Design the plate that carries the customer's tool on a guided air cylinder, 5,000 a year. Datum: its back face on the axis, seen from the front, y up.

Behind it:
- a 10 mm piston rod butts on the axis, with an M6 thread inside
- two 5.97 mm guide rods at (11, 11) and (−11, −11), M4 inside, may enter 1.5 mm and must locate the plate
- M4 bolts with 7 mm heads must pass at (−11, 11) and (11, −11)

In front:
- M4 threads at (6, 6) and (−6, −6)
- 4 H8 dowel holes at (−6, 6) and (6, −6)
- nothing stands out

Switches slide past in T-slots left, right and below: mouth 5.5, inside 6.9, floor 11.75, lips 15.4 from the axis.

It carries 1 kg and 0.3 N m; stops send 1.3 kN through the piston rod, both ways. Keep within 40 mm square and 12 mm thick.

The plate is an 8 mm slice of solid extruded 6061-T6, which brings the outline and T-slots. It is milled and anodised.

The guide rods' 6 H9 pockets, 1.5 mm deep, are cut from the back in the same set-up as the dowel holes, so the tool lines up with the rods. The piston rod must not fight them: its M6 screw passes a 6.6 mm hole with 0.3 mm of room all round, though a full 10 mm head meets the seat's corner radius sooner.

A low-head M6 screw sits in an 11 mm seat, 4.5 mm deep. The web under it is 3.5 mm. Shear round the 10 mm head is 1,300 / (π × 10 × 3.5) = 12 MPa. Bending is higher, so the seat has a 0.5 mm corner radius; this needs a fatigue test, as the blow comes from both sides.

The guide rods' M4 screws sink into 8 mm seats. Plain 8 mm holes let the mounting bolts' heads pass. About 1 mm of metal is left between the tool threads and the neighbouring seats, and 0.6 mm at the centre seat's chamfered mouth.

CAD program (CadQuery, mm):

```python
"""Yoke plate."""

import math
import cadquery as cq

SIDE = 35.5  # across the plate, both ways
YOKE_T = 8
MOUNT_PITCH = 22  # ISO 21287 mounting square
LEAD_IN = 0.3
BREAK = 0.1  # at the mouths of plain holes
FLANK_R = 12.5  # the sides lean in above and below the mounting holes
FLANK_ANGLE = 28
CORNER_R = 1
YOKE_EDGE = 0.15
SLOT_ANGLES = (0, 180, 270)
SLOT_MOUTH = 5.5
SLOT_W = 6.9
SLOT_FLOOR = SIDE / 2 - 6
SLOT_LIP = SIDE / 2 - 2.35
SLOT_FLOOR_R = 0.8
SLOT_R = 0.4
SLOT_LIP_R = 0.25
MOUNTS = [(x * MOUNT_PITCH / 2, y * MOUNT_PITCH / 2) for x, y in ((1, 1), (-1, 1), (-1, -1), (1, -1))]
GUIDES = MOUNTS[0::2]
FRONT_MOUNTS = MOUNTS[1::2]
GUIDE_D = 6
ACCESS_D = 8
TOOL_PITCH = 12
TOOL_THREAD = 4  # M4, right through; its crests leave 3.3 open, but it is drawn at the major diameter
DOWEL_D = 4  # H8, for ISO 8734 pins
TOOL_THREADS = [(s * TOOL_PITCH / 2, s * TOOL_PITCH / 2) for s in (1, -1)]
DOWELS = [(-x, y) for x, y in TOOL_THREADS]
CENTRE_SEAT_D = 11
CENTRE_MOUTH_D = 11.7
CENTRE_SEAT_DEPTH = 4.5  # leaves a web of 3.5 for the blows at both ends of the stroke
CENTRE_SEAT_R = 0.5
CENTRE_HOLE_D = 6.6  # lets the piston rod find its own place, so that three parallel rods don't bind
GUIDE_SEAT_D = 8
GUIDE_SEAT_DEPTH = 3.8
GUIDE_HOLE_D = 4.3
GUIDE_POCKET_DEPTH = 1.5  # the guide rods' ends stand in the yoke's back, and so centre and clock it


def outline_corners():
    """Corners (x, y, radius) of the outline with its three sensor slots, anticlockwise."""
    half, lean = SIDE / 2, math.radians(FLANK_ANGLE)
    knee = MOUNT_PITCH / 2 + FLANK_R * math.tan(lean / 2)
    flank = [(half, knee, FLANK_R), (half - (half - knee) * math.tan(lean), half, CORNER_R)]
    slot = [(SLOT_FLOOR, SLOT_W / 2, SLOT_FLOOR_R), (SLOT_LIP, SLOT_W / 2, SLOT_R), (SLOT_LIP, SLOT_MOUTH / 2, SLOT_LIP_R), (half, SLOT_MOUTH / 2, SLOT_R)]
    corners = [(sx * x, sy * y, r) for x, y, r in flank for sx in (1, -1) for sy in (1, -1)]
    order = [math.atan2(y, x) % math.tau for x, y, _ in corners]
    for angle in map(math.radians, SLOT_ANGLES):
        c, s = round(math.cos(angle)), round(math.sin(angle))
        for x, y, r in [(x, -y, r) for x, y, r in slot[::-1]] + slot:
            corners.append((c * x - s * y, s * x + c * y, r))
            order.append(angle)
    return [corner for _, corner in sorted(zip(order, corners), key=lambda pair: pair[0])]


def outline():
    corners = outline_corners()
    points = [(x, y) for x, y, _ in corners]
    section = cq.Sketch().polygon(points + points[:1])
    for x, y, r in corners:
        section = section.reset().vertices(cq.selectors.NearestToPointSelector((x, y, 0))).fillet(r)
    return section.reset()


def rims(part, d, z):
    """The circular edges of that diameter at that height."""
    return part.edges("%CIRCLE").filter(lambda e: abs(2 * e.radius() - d) < 1e-3 and abs(e.Center().z - z) < 1e-3)


yoke = (
    cq.Workplane("XY")
    .placeSketch(outline())
    .extrude(YOKE_T)
    .faces("<Z or >Z")
    .edges()
    .chamfer(YOKE_EDGE)
)
yoke = (
    yoke.faces(">Z")
    .workplane(origin=(0, 0, YOKE_T))
    .pushPoints([(0, 0)])
    .cboreHole(CENTRE_HOLE_D, CENTRE_SEAT_D, CENTRE_SEAT_DEPTH)
    .pushPoints(GUIDES)
    .cboreHole(GUIDE_HOLE_D, GUIDE_SEAT_D, GUIDE_SEAT_DEPTH)
    .pushPoints(FRONT_MOUNTS)
    .hole(ACCESS_D)
    .pushPoints(DOWELS)
    .cskHole(DOWEL_D, DOWEL_D + 2 * BREAK, 90)
    .pushPoints(TOOL_THREADS)
    .hole(TOOL_THREAD)
)
yoke = yoke.cut(cq.Workplane("XY").pushPoints(GUIDES).circle(GUIDE_D / 2).extrude(GUIDE_POCKET_DEPTH))
yoke = rims(yoke, GUIDE_D, 0).chamfer(LEAD_IN)
yoke = rims(yoke, CENTRE_SEAT_D, YOKE_T - CENTRE_SEAT_DEPTH).fillet(CENTRE_SEAT_R)
yoke = rims(yoke, CENTRE_SEAT_D, YOKE_T).chamfer((CENTRE_MOUTH_D - CENTRE_SEAT_D) / 2)
yoke = rims(yoke, ACCESS_D, YOKE_T).chamfer(BREAK)
yoke = rims(yoke, ACCESS_D, 0).chamfer(BREAK)

result = yoke
```
